A slim shaft in a robot's wrist carries a 19-tooth pinion of module 1 that drives a 65-tooth wheel, nominally 42 mm away. Bored in a casting, that distance varies, yet the fitter must be able to set the tooth play to 0.02 mm and lock it. The part sought holds the shaft's two bearings in a 30 mm bore that is open to the front. Measured from the wrist's bend axis, the bore runs from 25 to 145 mm, the rear bearing (10 × 22 × 6) sits at 25 to 31 mm, the front one (15 × 24 × 5) at 112 to 117 mm, and the pinion at 131 to 141 mm. Two M5 set screws reach the bore from the side at 66 and 90 mm. Tooth force peaks at 370 N along the pitch circle. It runs in grease; 1,000 a year.

A sleeve whose bore lies 0.15 mm off the centre of its outside does the setting: turning it shifts the shaft toward or away from the wheel by up to 0.15 mm. That changes the tooth play by 2 × 0.15 × tan 20° = 0.11 mm each way. The two set screws then lock it. They also push it across its 0.02 mm of play in the bore, which alone changes the tooth play by up to 2 × 0.02 × tan 20° = 0.015 mm. So they are nipped lightly while the sleeve is turned, and the tooth play is measured again once they are tight.

The sleeve is 97 mm long and 29.98 mm across, so it turns by hand in the 30 mm bore. A 3 mm notch in its front edge takes the key that turns it.

The teeth press on the shaft with 370 / cos 20° = 394 N. The pinion overhangs, so the front bearing sees 394 × 108 / 86.5 = 490 N. The sleeve supports it with a 3 mm wall. The shoulder behind it stands 0.1 mm clear; only the rear bearing rests against one. Between the bearings the bore is 20 mm.

It is turned from C45 tube. The outside is ground last on an eccentric mandrel, which sets the 0.15 mm offset.

CAD program (CadQuery, mm):

```python
"""Bearing cartridge. Its bore lies on the z axis."""

import cadquery as cq

KEYWAY = {10: (3, 1.4), 14: (5, 2.3), 22: (6, 2.8), 35: (10, 3.3)}  # DIN 6885, by shaft: width, depth in the hub
REGISTER_PLAY = 0.02
SNUG = 0.01

REAR_BEARING, REAR_BEARING_X = dict(bore=10, outside=22, width=6, land=13.8), 25  # 6900
FRONT_BEARING, FRONT_BEARING_X = dict(bore=15, outside=24, width=5, land=17.9), 112  # 6802
CARTRIDGE_D = 30
CARTRIDGE_END = 122
ECCENTRIC = 0.15
WRIST_SHAFT = 10
REAR_SHOULDER = REAR_BEARING_X + REAR_BEARING["width"]
KEY = KEYWAY[WRIST_SHAFT][0]
REAR_SEAT, FRONT_SEAT = REAR_BEARING["outside"] - SNUG, FRONT_BEARING["outside"] - SNUG
CARTRIDGE_BORE = [(FRONT_SEAT + 1, CARTRIDGE_END), (FRONT_SEAT, CARTRIDGE_END - 0.5), (FRONT_SEAT, FRONT_BEARING_X - 0.1), (20, FRONT_BEARING_X - 0.1), (20, REAR_SHOULDER),
                  (REAR_SEAT, REAR_SHOULDER), (REAR_SEAT, REAR_BEARING_X + 0.5), (REAR_SEAT + 1, REAR_BEARING_X)]
CARTRIDGE_BLANK = [(CARTRIDGE_D - 1, REAR_BEARING_X), (CARTRIDGE_D + 0.4, REAR_BEARING_X + 0.7),
                   (CARTRIDGE_D + 0.4, CARTRIDGE_END - 0.7), (CARTRIDGE_D - 1, CARTRIDGE_END), *CARTRIDGE_BORE]
CARTRIDGE_NOTCH = dict(floor=11, middle=CARTRIDGE_END, length=8)  # takes the key that turns it


def keyseat_plane(seat):
    return cq.Plane(origin=(seat["floor"], 0, seat["middle"]), xDir=(0, 0, 1), normal=(1, 0, 0))


blank = (
    cq.Workplane("XZ")
    .polyline([(d / 2, z) for d, z in CARTRIDGE_BLANK])
    .close()
    .revolve(360, (0, 0, 0), (0, 1, 0))
)
register = (
    cq.Workplane("XY", origin=(0, -ECCENTRIC, REAR_BEARING_X))
    .circle((CARTRIDGE_D - REGISTER_PLAY) / 2)
    .extrude(CARTRIDGE_END - REAR_BEARING_X)
)
notch = cq.Workplane(keyseat_plane(CARTRIDGE_NOTCH)).slot2D(CARTRIDGE_NOTCH["length"], KEY).extrude(5)

cartridge = blank.intersect(register).cut(notch)

result = cartridge
```
